This tray is the body of the full-width top drawer in a tool cabinet; it holds bars up to 900 mm long. Datum: middle of the width, drawer front's outer face, slides' centreline.

- Slides: mounting faces in the cabinet at x = ±522, each slide taking 13.2 mm of side space. Their moving members have 4.3 mm holes at y = 55 and 375, z = 0.
- Front panel: 1.5 mm thick, lower edge at z = −75. The tray closes against its rear face. Along its top, a hem with the pull screwed to it reaches back to y = 12.1 and down to z = 18, over the tray's full width.
- Two stiffeners, 7 mm high and 400 mm long, go under the tray's floor and must not hang below the front.
- Two lock hooks, with feet 22 mm wide and 24 mm high centred on z = 0, sit on the rear corners in the plane y = 430.
- Cabinet frame: z = −84 below, z = 39 above.
- Load: 440 N spread, out to 390 mm of travel. Hands reach over the sides.
- 3,000 a year.

The slides fix the width: 1,044 − 2 × 13.2 = 1,017.6 mm. At 3,000 a year a blanking die of that size is hard to pay for, so the tray is laser-cut from 1.21 mm DC01 and folded, with its rear laps spot-welded.

The underside lies at z = −68, which puts the 7 mm stiffeners level with the front's lower edge. The walls rise to z = 30. If the rear wall carries half the load over its length, it sees 220 × 1,015 / 8 = 28 N m; at 98 mm high and 1.21 mm thick that is about 14 MPa.

At the front a 22 mm lip and two side ears give laps for welding to the panel. The rear ears are about 24 mm wide, because each also backs a hook's foot. The ears stop at z = 15, below the hems.

The side and rear rims are hemmed, so hands meet a rounded fold and not a cut edge. The side hems turn inward, clear of the slides, and leave 1,010 mm between them for the bars.

The part in CadQuery (millimetres):

```python
"""Wide tray."""

import cadquery as cq

BODY_T = 1.21
FRONT_T = 1.52
LOCK_T = 1.9
FLANGE, RELIEF = 14, 3.5  # spot-weld laps, and how far they stop short of a corner
WIDTH = 1120
POST = 38
OPENING_X = WIDTH / 2 - POST
FRONT_H = 111
HEM = 7
SLIDE_DROP = 36  # from a drawer's top to its slides
TRAY_D, TRAY_LIP, RIM_Z, EAR_Z = 430, 22, 30, 15
STIFFENER_H = 7
SIDE_SPACE = 13.2
RIVET_HOLE = 4.3
RIVET_YS = (55, 375)
FOOT = 22


def fold(workplane, length, t, *points):
    """A folded sheet, t thick and of inside radius t, that lies left of the line through the points."""
    near = [cq.Vector(*point) for point in points]
    left = [cq.Vector(0, 0, 1).cross(b - a).normalized() for a, b in zip(near, near[1:])]
    far = [p + (a + b) * (t / (1 + a.dot(b))) for p, a, b in zip(near, left[:1] + left, left + left[-1:])]
    sheet = workplane.polyline(near + far[::-1]).close().extrude(length)
    for p, q, a, b in zip(near[1:], far[1:], left, left[1:]):
        inside, outside = (q, p) if a.cross(b).z > 0 else (p, q)
        for corner, radius in (inside, t), (outside, 2 * t):
            middle = workplane.plane.toWorldCoords(corner + cq.Vector(0, 0, length / 2))
            sheet = sheet.edges(cq.selectors.NearestToPointSelector(middle.toTuple())).fillet(radius)
    return sheet


def hem(workplane, length, t, radius, crown, side, leg=HEM):
    """A hem on a drawer wall, turned to one side; crown is level with its top and in line with the wall's other side."""
    outer = radius + t
    return (
        workplane.center(crown[0] + side * outer, crown[1] - outer)
        .moveTo(-side * outer, 0)
        .threePointArc((0, outer), (side * outer, 0))
        .lineTo(side * outer, -leg)
        .lineTo(side * radius, -leg)
        .lineTo(side * radius, 0)
        .threePointArc((0, radius), (-side * radius, 0))
        .close()
        .extrude(length)
    )


def front_plane(y):
    """x across, z up, facing the user"""
    return cq.Workplane("XZ", origin=(0, y, 0))


def side_plane(x):
    return cq.Workplane("YZ", origin=(x, 0, 0))


t, x = BODY_T, OPENING_X - SIDE_SPACE
# The wide tray's floor stands higher than its front's edge, so that its stiffeners don't hang below the front.
z = SLIDE_DROP - FRONT_H + STIFFENER_H
inner, lip, rim, back = x - RELIEF, x - FLANGE - 1, RIM_Z - 1.5 * t, TRAY_D - t - 0.1
end = back - RELIEF

part = (
    fold(front_plane(end), end - FRONT_T - RELIEF, t, (-x, EAR_Z), (-x, z), (x, z), (x, EAR_Z))
    .union(fold(front_plane(end), end - FLANGE, t, (-x, rim), (-x, z), (x, z), (x, rim)))
    .union(fold(side_plane(-inner), 2 * inner, t, (FLANGE, z), (back, z), (back, rim)))
    .union(hem(side_plane(-inner), 2 * inner, t, t / 2, (back - t, RIM_Z), 1))
    .union(fold(side_plane(-lip), 2 * lip, t, (FRONT_T, z + TRAY_LIP), (FRONT_T, z), (FLANGE, z)))
)
for side in 1, -1:  # the sides' ears are spot-welded to the front and the back
    ears = [(side * (x - FLANGE), FRONT_T), (side * x, FRONT_T), (side * x, TRAY_D), (side * (x - FOOT - LOCK_T), TRAY_D)]
    ear_plane = cq.Workplane("XY", origin=(0, 0, z + RELIEF))
    part = part.union(fold(ear_plane, EAR_Z - z - RELIEF, t, *ears[::side]))
    part = part.union(hem(front_plane(end), end - FLANGE, t, t / 2, (side * x, RIM_Z), -side))

rivet_holes = (
    cq.Workplane("YZ")
    .pushPoints([(y, 0) for y in RIVET_YS])
    .circle(RIVET_HOLE / 2)
    .extrude(WIDTH / 2, both=True)
)

result = part.cut(rivet_holes)
```
